Eleven lithium cells in aluminium cans stand in a row, 296 mm long and 144 mm high, and their front and rear sides need insulation from the steel straps round the row and from the earthed housing. Measured from the row's lower left corner, the straps are 16 mm wide, run lengthwise at heights 26 and 118 and pass 1 mm off the cells, which they must not press; metal end plates begin 0.5 mm beyond each end of the row. Foam pads fill the ten gaps between the cells; they are squeezed from 1.5 to 1 mm when the row is pressed to its 296 mm. The battery reaches 40.2 V, a failing cell gets hot, and with two sides a battery 100,000 pieces are needed a year.

At 40.2 V almost any film insulates; what matters is that a strap's edge does not rub through it. I use 0.5 mm polycarbonate, which is tough, in a V0 grade so that it does not feed a fire beside a hot cell. It takes half of the 1 mm between cells and straps. The other 0.5 mm stays free, so the straps pull only on the end plates.

The sheet is 296 × 144 mm and covers the whole side of the row, including the gaps between the cans. It ends 0.5 mm short of each end plate and so is not pinched between them. It must go on after the row is pressed to its length: before that the row is 10 × 0.5 = 5 mm longer, and a film already stuck to the cells would buckle over the gaps as the pads give. The corners have a 1 mm radius, so they do not lift easily.

It is die-cut from self-adhesive film, which sticks to all eleven cells and needs no other fixing. There are no holes or handed features, so one shape fits front and rear.

CAD program (OpenSCAD, mm):

```openscad
// Side insulator, lying flat: x runs along the row, y up it, z through the film.
// The origin is the middle of the sheet; the row's lower left corner is at x = -148, y = -72.

$fn = 96;

CELLS = 11;
CELL_T = 26;
CELL_H = 144;
CELL_PAD = 1;
FILM = 0.5;
CELL_PITCH = CELL_T + CELL_PAD;
CELL_XS = [for (k = [0 : CELLS - 1]) (k - floor(CELLS / 2)) * CELL_PITCH];
PLATE_X = CELL_XS[CELLS - 1] + CELL_T / 2 + FILM;
size = [2 * PLATE_X - 1, CELL_H];
thickness = FILM;
r = 1;

module rounded_rectangle(size, r) {
    offset(r = r)
        square([size[0] - 2 * r, size[1] - 2 * r], center = true);
}

linear_extrude(height = thickness)
    rounded_rectangle(size, r);
```
